A curtain opener hangs by sprung hooks. This part carries the right one and slides 40 mm up out of its housing.

Datum: hook axis at the housing's shoulder, hook down; x outward, y rearward, z up, in mm.
- Guides, up to z −2.6: y ±5.35; inner face x −3.25; outer wall of radius 20 about (−15.8, 1.3).
- It rests on the shoulder; upper stop: a rib behind the rear guide face, underside z −13.9. The rear guide face ends there too; below it the housing is free to y 6.85.
- Extension spring on the axis, 5.8 across, loops 4.2 inside; fixed end z −66, moving end z −5; up to 28 N.
- Pawl behind it: three teeth, pitch 1.5, 0.9 deep, tips at y 4.3, flat underneath, lowest at z −19.4, x up to −0.4. It must block upward motion only.
- Hook: 1.6 wire, foot 4.6 forward at z 3.3.
- Cap: 11.8 wide, y −11.2 to 28.3, seat z 13.5; slot for the hook 1.8 wide, y −0.9 to 4.8; 1.7 screws at (0, −7.9), (±3.2, 23.3).
- Loads: 50 N up, 10 N along x.
- 100,000 yearly.

Spring, ratchet and hook all meet here, so I make one moulding: a block on top and a stem below. PA6-GF30 is stiff and carries the ratchet load. Even if one pawl tooth takes all 50 N, it bears on 2.65 × 0.8 mm, or 24 MPa.

The stem is 10.2 mm wide and reaches 58 mm down, so about 15 mm is still guided at full lift. It is a channel, open toward the body, with the spring inside. The upper loop sits on a 3 mm peg with a lip to keep it on.

The rear edge has 29 notches of 1.5 mm pitch, flat on the side that meets the pawl and sloped on the other, so the hook can only be drawn in. The lowest notch runs out through the stem's end, so only its slope is left. It makes room for the lowest pawl tooth at 39 mm of lift, while the two teeth above it hold at full depth. With 28 notches the lock would fail in the last 2.5 mm of lift: at 39 mm the stem's plain end would push the lowest tooth out by 0.65 mm and leave the others only 0.15 mm of grip. A lug at the foot meets the rib after 40 mm.

In the block, a slot holds the hook's foot and a fin backs its shank. The rest is cored out to walls of about 1.4 mm. The outer face has an oblong socket, 12 by 3.8 mm. The mould opens along x, and a side core from above forms the room in the block.

The model, in CadQuery:

```python
"""Right slider. The brief's datum lies at (29.8, -1.3, 80) here."""

import math
import cadquery as cq

WIDTH, DEPTH, SHOULDER, TOP = 71, 43, 80, 137.3
ROUND = DEPTH / 2
TRACK_Y = -1.3  # the hook lies in this plane
DRAFT, FINE, SHUT = 1, 0.6, 3.5  # walls; ribs and bores; notches, where steel shuts on steel
LEAD = 0.3  # lead-in of the hook's slot
SMALL_PILOT = 1.4
HOOK_X = 29.8
BLOCK_W, BLOCK_Y, BLOCK_R, BLOCK_TOP, CAP_T = 11.8, (-12.5, 27), (5, 4), 93.5, 3.3
BLOCK_BOTTOM, BLOCK_EDGE, BLOCK_SEAM, CAP_RECESS = SHOULDER - 0.06, 0.5, 0.25, 0.6
CAP_SCREWS = [(0, -9.2), (-3.2, 22), (3.2, 22)]
SOCKET_Y, SOCKET_Z, SOCKET_L, SOCKET_W = 11, 88, 12, 3.8  # the block's oblong socket
HOOK_WIRE = 1.6
SIDE_WALL = 1.5
BLOCK_WALL = 1.4
SLIDE_GAP = 0.2
STEM_W, STEM_X, STEM_Z, CHANNEL_W, STOP_H, STOP_OUT = 10.2, 26.75, 22, 6.2, 4, 1.5
STEM_FRONT = TRACK_Y - STEM_W / 2
STEM_REAR = TRACK_Y + STEM_W / 2
PEG_D = 3
STEM_PEG_Z = 75
PEG_LIP = 1
PEG_LIP_H = 0.6
SPRING_WIRE = 0.8
HOOK_END = BLOCK_BOTTOM + 3.4
HOOK_FOOT = 4.6
HOOK_SLOT = (TRACK_Y - HOOK_WIRE / 2 - 0.1, TRACK_Y + HOOK_FOOT + 0.2)  # in the cap; it lets the foot pass
RACK_PITCH, RACK_DEPTH, RACK_LAND, RACK_TOP, RACK_TEETH = 1.5, 0.9, 0.35, 63.5, 29  # the last notch bevels the stem's end, to clear the lowest pawl tooth at 39 mm of lift


def across(axis, level):
    if axis == "x":
        return cq.Workplane("YZ", origin=(level, 0, 0))
    return cq.Workplane("XY", origin=(0, 0, level))


def narrowing(start, end, draft):
    """How far a drafted wall moves in on the way from start to end."""
    return abs(end - start) * math.tan(math.radians(draft))


def post(axis, start, end, spot, d, draft=FINE):
    """A round boss or bore."""
    return (
        across(axis, start)
        .center(*spot)
        .circle(d / 2)
        .workplane(offset=end - start)
        .circle(d / 2 - narrowing(start, end, draft))
        .loft()
    )


def outline(plane, u, v, r, inset=0):
    """A rectangle over the ranges u and v; r holds the corner radii at the low and high end of v."""
    u0, u1, v0, v1 = u[0] + inset, u[1] - inset, v[0] + inset, v[1] - inset
    if not any(r):
        return plane.moveTo((u0 + u1) / 2, (v0 + v1) / 2).rect(u1 - u0, v1 - v0)
    a, b = r[0] - inset, r[1] - inset
    return (
        plane.moveTo(u0 + a, v0)
        .lineTo(u1 - a, v0)
        .tangentArcPoint((u1, v0 + a), relative=False)
        .lineTo(u1, v1 - b)
        .tangentArcPoint((u1 - b, v1), relative=False)
        .lineTo(u0 + b, v1)
        .tangentArcPoint((u0, v1 - b), relative=False)
        .lineTo(u0, v0 + a)
        .tangentArcPoint((u0 + a, v0), relative=False)
        .close()
    )


def pad(axis, start, end, u, v, draft=FINE, r=(0, 0)):
    """A rib, pad or pocket that spans the ranges u and v; it narrows on the way by the draft."""
    base = outline(across(axis, start), u, v, r)
    if not draft:
        return base.extrude(end - start)
    return outline(base.workplane(offset=end - start), u, v, r, narrowing(start, end, draft)).loft()


def about(middle, size):
    return middle - size / 2, middle + size / 2


def pill(inset):
    """The housing's form above its rounded bottom, inset from its skin and running on above the shoulder."""
    return across("z", ROUND).slot2D(WIDTH - 2 * inset, DEPTH - 2 * inset).extrude(TOP)


def block_room():
    """The room in the right hook block, with its screw holes."""
    floor, screws = BLOCK_BOTTOM + 1.6, [(HOOK_X + x, y) for x, y in CAP_SCREWS]
    room = pad(
        "z", BLOCK_TOP, floor,
        about(HOOK_X, BLOCK_W - 2 * BLOCK_WALL),
        (BLOCK_Y[0] + BLOCK_WALL, BLOCK_Y[1] - BLOCK_WALL),
        r=[r - BLOCK_WALL for r in BLOCK_R],
    )
    room = room.cut(pad("z", SOCKET_Z + SOCKET_W / 2 + BLOCK_WALL, floor, about(HOOK_X, BLOCK_W), (HOOK_SLOT[1] - 0.2, SOCKET_Y + SOCKET_L / 2 + BLOCK_WALL), -FINE))
    room = room.cut(post("z", BLOCK_TOP, floor, screws[0], 3.9, -FINE))
    room = room.cut(pad("z", BLOCK_TOP, floor, about(HOOK_X, 4.2), (CAP_SCREWS[0][1] + 1, TRACK_Y + 2.2), -FINE))  # cheeks round the hook's shank
    for x, y in screws[1:]:
        room = room.cut(pad("z", BLOCK_TOP, floor, about(x + math.copysign(1, x - HOOK_X), 5.8), (y - 2, BLOCK_Y[1] + 2), -FINE, (1.5, 1.5)))
    for spot in screws:
        room = room.union(post("z", BLOCK_TOP, floor + 0.5, spot, SMALL_PILOT))
    slot = (TRACK_Y - HOOK_FOOT - 0.4, TRACK_Y + HOOK_WIRE / 2 + 0.16)
    room = room.union(pad("z", BLOCK_TOP, HOOK_END - HOOK_WIRE / 2, about(HOOK_X, HOOK_WIRE + 0.32), slot))
    return room.union(pad("z", BLOCK_TOP, BLOCK_TOP - 0.5, about(HOOK_X, HOOK_WIRE + 1), (slot[0] - LEAD, slot[1]), 40))


def stem_channel():
    """The spring's room in the right stem."""
    return (
        across("z", STEM_Z - 2)
        .center(HOOK_X, TRACK_Y)
        .circle(CHANNEL_W / 2)
        .extrude(STEM_PEG_Z + 3.4 - STEM_Z + 2)
        .union(pad("x", HOOK_X + 0.3, STEM_X - 1, about(TRACK_Y, CHANNEL_W + 0.02), (STEM_Z - 2.5, STEM_PEG_Z + 3.5), -DRAFT))
        .cut(pad("x", HOOK_X + SPRING_WIRE, WIDTH, about(TRACK_Y, STEM_W), (STEM_PEG_Z - 1, SHOULDER), 0))  # backs the peg up to the spring's loop
    )


def peg(start, end):
    """The round of the stem's peg."""
    return across("x", start).center(TRACK_Y, STEM_PEG_Z).circle(PEG_D / 2).extrude(end - start)


def lip_window():
    """The window through which the mould forms the back of the lip on the stem's peg."""
    window = pad("x", STEM_X + 0.1 + PEG_LIP, WIDTH / 2, about(TRACK_Y, 1.7), (STEM_PEG_Z + 0.8, STEM_PEG_Z + PEG_D / 2 + PEG_LIP_H + 0.05), -SHUT)
    return window.cut(peg(STEM_X, WIDTH))


def right_slider():
    inner, outer = about(HOOK_X, BLOCK_W)

    # the stem with its stop
    slider = pad("x", HOOK_X, STEM_X, (STEM_FRONT, STEM_REAR), (STEM_Z, BLOCK_BOTTOM + 1))
    slider = slider.union(pad("x", HOOK_X, WIDTH / 2, (STEM_FRONT, STEM_REAR), (STEM_Z, BLOCK_BOTTOM + 1)))
    slider = slider.union(pad("x", HOOK_X, WIDTH / 2, (STEM_REAR - 1, STEM_REAR + STOP_OUT), (STEM_Z, STEM_Z + STOP_H)))
    slider = slider.intersect(pill(SIDE_WALL + SLIDE_GAP)).cut(stem_channel())

    rack = across("x", STEM_X)
    for k in range(RACK_TEETH):
        y, z = STEM_REAR - RACK_DEPTH, RACK_TOP - k * RACK_PITCH
        rack = rack.polyline([
            (y, z),
            (y + RACK_DEPTH + 0.1, z),
            (y + RACK_DEPTH + 0.1, z + RACK_DEPTH + 0.1 + RACK_LAND),
            (y, z + RACK_LAND),
        ]).close()
    slider = slider.cut(rack.extrude(HOOK_X - 0.1 - STEM_X))

    lead_in = (  # for passing steps in the inner guide face on the way down
        cq.Workplane("XZ", origin=(0, STEM_FRONT, 0))
        .polyline([(STEM_X, STEM_Z), (STEM_X + 0.6, STEM_Z), (STEM_X, STEM_Z + 1.6)])
        .close()
        .extrude(STEM_FRONT - STEM_REAR - STOP_OUT)
    )
    slider = slider.cut(lead_in)

    slider = slider.union(peg(STEM_X + 0.1, HOOK_X + CHANNEL_W / 2 + 0.1))
    slider = slider.union(pad("x", STEM_X + 0.1, STEM_X + 0.1 + PEG_LIP, about(TRACK_Y, 1.6), (STEM_PEG_Z, STEM_PEG_Z + PEG_D / 2 + PEG_LIP_H), 0))  # keeps the spring's loop on
    slider = slider.cut(lip_window())

    block = (
        pad("z", BLOCK_TOP, BLOCK_BOTTOM - 0.05, about(HOOK_X, BLOCK_W), BLOCK_Y, 0, BLOCK_R)
        .faces(">Z").edges().chamfer(BLOCK_SEAM)
        .faces("<Z").edges().fillet(BLOCK_EDGE)
    )
    drafted = pad("x", HOOK_X, inner - 1, about(0, 2 * DEPTH), (BLOCK_BOTTOM, TOP)).union(
        pad("x", HOOK_X, outer + 1, about(0, 2 * DEPTH), (BLOCK_BOTTOM, TOP))
    )
    slider = slider.union(block.intersect(drafted)).cut(block_room())

    # a fin backs the hook's shank and closes the cap's slot behind it
    slider = slider.union(pad("z", BLOCK_BOTTOM + 1.6, BLOCK_TOP + CAP_T - CAP_RECESS, about(HOOK_X, HOOK_WIRE + 0.1), (TRACK_Y + HOOK_WIRE / 2 + 0.1, HOOK_SLOT[1] + 0.1)))

    inset = narrowing(outer, inner + BLOCK_WALL, FINE)
    socket = (
        across("x", outer)
        .center(SOCKET_Y, SOCKET_Z)
        .slot2D(SOCKET_L, SOCKET_W)
        .workplane(offset=BLOCK_WALL - BLOCK_W)
        .slot2D(SOCKET_L - 2 * inset, SOCKET_W - 2 * inset)
        .loft()
    )
    slider = slider.cut(socket)
    rim = slider.faces(">X").val().innerWires()[0].Edges()
    slider = slider.newObject(rim).fillet(BLOCK_SEAM)
    return slider.cut(pad("x", inner, outer - BLOCK_WALL, about(SOCKET_Y, SOCKET_L), (BLOCK_BOTTOM + 1.6, SOCKET_Z - SOCKET_W / 2 - BLOCK_WALL), r=(0.8, 0.8)))  # coring


result = right_slider()
```
